This body holds the click mechanism of a hand-turned 1-0-2 switch, between mounting plate and first live deck. Sizes in mm from the shaft axis and the deck's front face.

- **Plate:** 20 ahead, with a 54 collar. Four 2.9 tapping screws at (±19.4, ±10.3) reach 8 in.
- **Deck:** 2.2 sockets, 1.6 deep, at (±11.8, ±15). Two M3 tie screws at (±22.5, 0) arrive blind and end 8.5 in; their nuts sit here. A 12 cam hub enters by 5.
- **Stop plate:** 5.35 to 7.85 in; two opposed tabs, 6 wide, level at 0. Stop them at ±45° against 6 N·m, borne 13.7 out.
- **Sliders:** above and below, 21.9 wide, 7.85 to 19.85 in. Springs at x = ±5.6 push on y = ±23.5 with 37 N each. Each slider presses a 2.5 roller, 7.95 to 19.75 in and at y = ±12 at rest, on to a star wheel up to 26.6 across.
- **Assembly:** by hand, from the front.
- **Conditions:** damp, -25 to +40 °C; self-extinguishing.
- **Tooling:** no side slide; 50,000 a year.

The mechanism goes in from the front, so the housing is a pot with an open front, moulded along the shaft in flame-retardant, glass-filled nylon. Wall and floor are about 2 mm; behind the flat spring seats the round wall thickens to 3.6 mm.

The stops set the inside. 6 N·m on two tabs is 6 / (2 x 0.0137) = 219 N each. Each tab meets a 2 mm lug that runs out to the wall, and a cross bar joins each pair of lugs where the tabs strike. Their strength in damp nylon is still to be tested. The lugs end 7.7 mm up, so the sliders can lie on them.

The tie nuts press into hexagons 5.4 mm across flats, 0.1 under the largest nut. They rest on 3 mm floors, so tightening pulls them home. But an M3 nut may measure only 5.32 mm, and would lie 0.08 loose in a plain hexagon: it could fall off its floor, or the blind screw could push it off. So each flat of the hexagons has a crush rib, 0.4 mm wide and 0.1 mm high; that leaves 5.2 mm between ribs, 0.12 under the smallest nut. Funnels from 5 to 3.2 mm catch the blind screw tips.

The plate screws get 2.3 mm pilots, 9 mm deep. Their bosses are also cored from behind, to avoid thick plastic. Four 2 mm spigots locate the deck.

The part in build123d (millimetres):

```python
"""Detent housing."""

from math import cos, radians, sin
from build123d import *

DRAFT = 0.5
WALL = 2
PLAY = 0.1
LEAD = 0.4  # lead-in of what is pushed together blind
STEP = 45  # from 0 to 1 and to 2
PLATE_T = 4
FRAME_T = 6
HOUSING_R, HOUSING_H = 27, 20
BORE = 12.2
BOSS = 15
STAR_W = 12
SLIDER_W = 22
SLIDER_FOOT = 10.5
DETENT_SEAT = 23.5
STOP_HUB = 7.5
STOP_W = 6
STOP_T = 2.5
BRACE_X = 6.5
BRACE_Y = 11
FIX_R = 22
FIX_ANGLE = 28
FIX_PILOT = 2.3
FIX_DEPTH = 9
TIE_X, TIE_HOLE, NUT_AF, NUT_T, NUT_Z = 22.5, 3.2, 5.5, 2.4, 3
CRUSH_W, CRUSH_H = 0.4, 0.1  # ribs that grip the smallest nut too, 5.32 across flats
STRIP_HOLE = 5
RIB = 1.6
SPIGOT_AT = (11.8, 15)
SPIGOT_D = 2
SPIGOT_H = 1.5
HOUSING_Y = FRAME_T + PLATE_T
DECK_Y = HOUSING_Y + HOUSING_H
STAR_Y = HOUSING_Y + 0.15 + STAR_W / 2
STOP_Y = STAR_Y + STAR_W / 2
SIDES = (1, -1)
HALVES = (Rot(0, 0, 0), Rot(0, 0, 180))  # for the lugs at +x, at -x
FIX_SPOTS = [(i * FIX_R * cos(radians(FIX_ANGLE)), j * FIX_R * sin(radians(FIX_ANGLE))) for i in SIDES for j in SIDES]
TIE_SPOTS = [(i * TIE_X, 0) for i in SIDES]
SPIGOT_SPOTS = [(i * SPIGOT_AT[0], j * SPIGOT_AT[1]) for i in SIDES for j in SIDES]
UP, DOWN = ((Align.CENTER, Align.CENTER, end) for end in (Align.MIN, Align.MAX))
CUT = Mode.SUBTRACT


def mirrored(*quarter):
    """The corners (x, y, radius) of an outline with two axes of symmetry, from those of its first quadrant."""
    half = [*quarter, *((-x, y, r) for x, y, r in reversed(quarter))]
    return half + [(-x, -y, r) for x, y, r in half]


def level(z):
    return Plane.XY.offset(z)


def four(x0, x1, y0, y1, mode=Mode.ADD):
    """A rectangle and its mirror images in the other three quadrants."""
    with GridLocations(x0 + x1, y0 + y1, 2, 2):
        Rectangle(x1 - x0, y1 - y0, mode=mode)


def drafted(amount, angle=DRAFT, mode=Mode.ADD, face=None):
    """Extrudes the last sketch along Z, narrowing by the draft angle (widening, if that is negative)."""
    for prism in extrude(face, amount, mode=Mode.PRIVATE).solids():
        ends = prism.faces().filter_by(Plane.XY).sort_by(Axis.Z, reverse=amount < 0)
        add(prism.draft(prism.faces() - ends, Plane(ends[0].center(), z_dir=(0, 0, amount)), angle), mode=mode)


def holes(spots, d, z0, z1):
    with Locations([(x, y, z0) for x, y in spots]):
        Cylinder(d / 2, z1 - z0, align=UP, mode=CUT)


def cores(spots, d, floor, mouth):
    """Moulded holes, d across at the floor and opening toward the mouth."""
    for x, y in spots:
        drafted(mouth - floor, -DRAFT, CUT, Pos(x, y, floor) * Face(Wire.make_circle(d / 2)))


rest, inside, guide = DECK_Y - STOP_Y - 0.15, HOUSING_R - WALL, SLIDER_W / 2
with BuildPart() as p:
    Cone(HOUSING_R, HOUSING_R - 0.18, HOUSING_H, align=UP)
    with BuildSketch(level(WALL)) as room:  # room with spring seats, slider guides and screw bosses
        Circle(inside - 0.2)
        four(0, guide + WALL, SLIDER_FOOT, HOUSING_R, CUT)
        Polygon(*(corner[:2] for corner in mirrored((guide, DETENT_SEAT - 1.5, 0), (guide - 1.2, DETENT_SEAT - 0.1, 0))), align=None)
        with Locations(FIX_SPOTS):
            Circle(3.4, mode=CUT)
        fillet(room.vertices().filter_by(lambda v: abs(v.Y) > 1), 0.6)
    drafted(HOUSING_H, -DRAFT, CUT)
    with BuildSketch():  # stop lugs, on which the sliders and rollers also lie
        with Locations([half * Rot(0, 0, side * STEP) * Pos(STOP_HUB + 0.5, side * (STOP_W + WALL + PLAY) / 2) for half in HALVES for side in SIDES]):
            Rectangle(inside - STOP_HUB - 0.5, WALL, align=(Align.MIN, Align.CENTER))
        four(0, RIB / 2, BRACE_Y, inside + 0.5)
        four(0, BRACE_X, BRACE_Y, BRACE_Y + WALL)  # braces each pair of lugs where the tabs strike
    drafted(rest)
    Cone(BOSS / 2, BOSS / 2 - PLAY, rest - STOP_T, align=UP)
    cores([(0, 0)], BORE + 0.2, 0, rest)
    with Locations(TIE_SPOTS):
        Cone(4.4, 4.3, NUT_Z + NUT_T + 1, align=UP)
        Cone(STRIP_HOLE / 2, TIE_HOLE / 2, 1, align=UP, mode=CUT)  # funnel for the tie screw
    holes(TIE_SPOTS, TIE_HOLE, 0, NUT_Z)
    with BuildSketch(level(NUT_Z)) as nuts:  # the nuts are pressed down on to these floors
        with Locations(TIE_SPOTS):
            RegularPolygon((NUT_AF - PLAY) / 2, 6, major_radius=False, rotation=30)
        with Locations([Plane(flat @ 0.5, x_dir=flat % 0.5, z_dir=(0, 0, 1)).location for flat in nuts.edges()]):
            Rectangle(CRUSH_W, 2 * CRUSH_H, mode=CUT)  # leaves a crush rib in the middle of each flat
    extrude(amount=NUT_T, mode=CUT)
    with BuildSketch(level(NUT_Z + NUT_T)):
        with Locations(TIE_SPOTS):
            RegularPolygon((NUT_AF + PLAY) / 2, 6, major_radius=False, rotation=30)
    drafted(HOUSING_H, -DRAFT, CUT)
    cores(FIX_SPOTS, FIX_PILOT, HOUSING_H - FIX_DEPTH, HOUSING_H)
    cores(FIX_SPOTS, 3.2, HOUSING_H - FIX_DEPTH - WALL, 0)
    with Locations(SPIGOT_SPOTS):
        Cylinder(SPIGOT_D / 2, SPIGOT_H, align=DOWN)
    chamfer(p.edges().group_by(Axis.Z)[0], LEAD)

result = p.part
```
